This cap closes the greased input side of a robot's elbow reducer and carries the outer bearing of its input shaft. Datum: the reducer's mounting seat, z outward along the shaft, mm.

- Reducer: flange Ø93 with its outer face at z 8, mouth Ø52 and 2.3 deep, then clear within Ø48 down to z 3, an O-ring of 58 by 1.5 in a groove in that face. Eight M5 screws on Ø82 pass cap and flange into the casting.
- Bearing 6804, 20 by 32 by 7, at z 3 to 10. Its outer ring slides in and is held with retaining compound.
- Lip seal 17 by 23 by 3, on a Ø17 shaft, outside the bearing.
- A belt pulley starts at z 15. Peak belt pull is about 100 N, which loads the bearing with some 160 N.

The shaft turns at up to 5000 rpm. Make 800 a year.

The shaft must run true to the reducer, so spigot and bearing seat have to share one axis. The cap is turned from 6061-T6 with both cut in one chucking, and only then drilled.

The spigot is Ø51.96 and 2 mm long, for the Ø52 mouth. The bearing's bore is Ø32.02, so the ring slides in before the compound sets. The hub round it is Ø40, a 4 mm wall, ample for 160 N.

Behind the bearing a Ø29 shoulder stops the ring, and a Ø23 seat takes the seal at z 10.7 to 13.7. A thin lip with a Ø19 hole backs the seal. It is pressed in from the bearing's side, before the bearing.

The flange is Ø93 and 4 mm thick, and its plain face presses the O-ring. Eight Ø5.5 holes let the reducer's own screws hold the cap. The hub ends at z 14.5, half a millimetre short of the pulley.

The part in OpenSCAD (millimetres):

```openscad
// J3 input cap.

$fn = 192;
eps = 0.01;

screw_clearance = 5.5;  // M5
lead_in = 0.5;
pilot_play = 0.04;
ring_play = 0.02;
bore_chamfer = 0.3;

// Bearing 6804
bearing_outside = 32;
bearing_width = 7;
low = 3;

// Cap
flange = 93;
thickness = 4;
mouth = 52;
length = 2;
bolt_circle = 82;
bolt_count = 8;
face = 8;
cap_hub = 40;
top = 15 - 0.5;
spigot = mouth - pilot_play;

// Shaft seal
track = 17;
seal = 23;
seal_width = 3;
seal_seat = 10.7;
seal_end = seal_seat + seal_width;
relief = seal_seat - bore_chamfer;

// A solid of revolution about z through points [diameter, height].
module turned(points) {
    rotate_extrude()
        polygon([for (p = points) [p[0] / 2, p[1]]]);
}

module holes(diameter, start, end) {
    for (k = [0 : bolt_count - 1])
        rotate([0, 0, 360 * k / bolt_count])
            translate([bolt_circle / 2, 0, start - eps])
                cylinder(d = diameter, h = end - start + 2 * eps);
}

// With z = 0 on the reducer's seat. Its bore holds the bearing and the shaft seal behind it.
module input_cap() {
    turned([
        // outside, z rising
        [cap_hub, low],
        [cap_hub, face - length],
        [spigot - 2 * bore_chamfer, face - length],
        [spigot, face - length + bore_chamfer],
        [spigot, face],
        [flange, face],
        [flange, face + thickness],
        [cap_hub, face + thickness],
        [cap_hub, top],
        // bore, z falling
        [track + 2, top],
        [track + 2, seal_end],
        [seal, seal_end],
        [seal, seal_seat],
        [seal + 2 * bore_chamfer, relief],
        [bearing_outside - 3, relief],
        [bearing_outside - 3, low + bearing_width],
        [bearing_outside + ring_play, low + bearing_width],
        [bearing_outside + ring_play, low + lead_in],
        [bearing_outside + 2 * lead_in, low]
    ]);
}

difference() {
    input_cap();
    holes(screw_clearance, face, face + thickness);
}
```
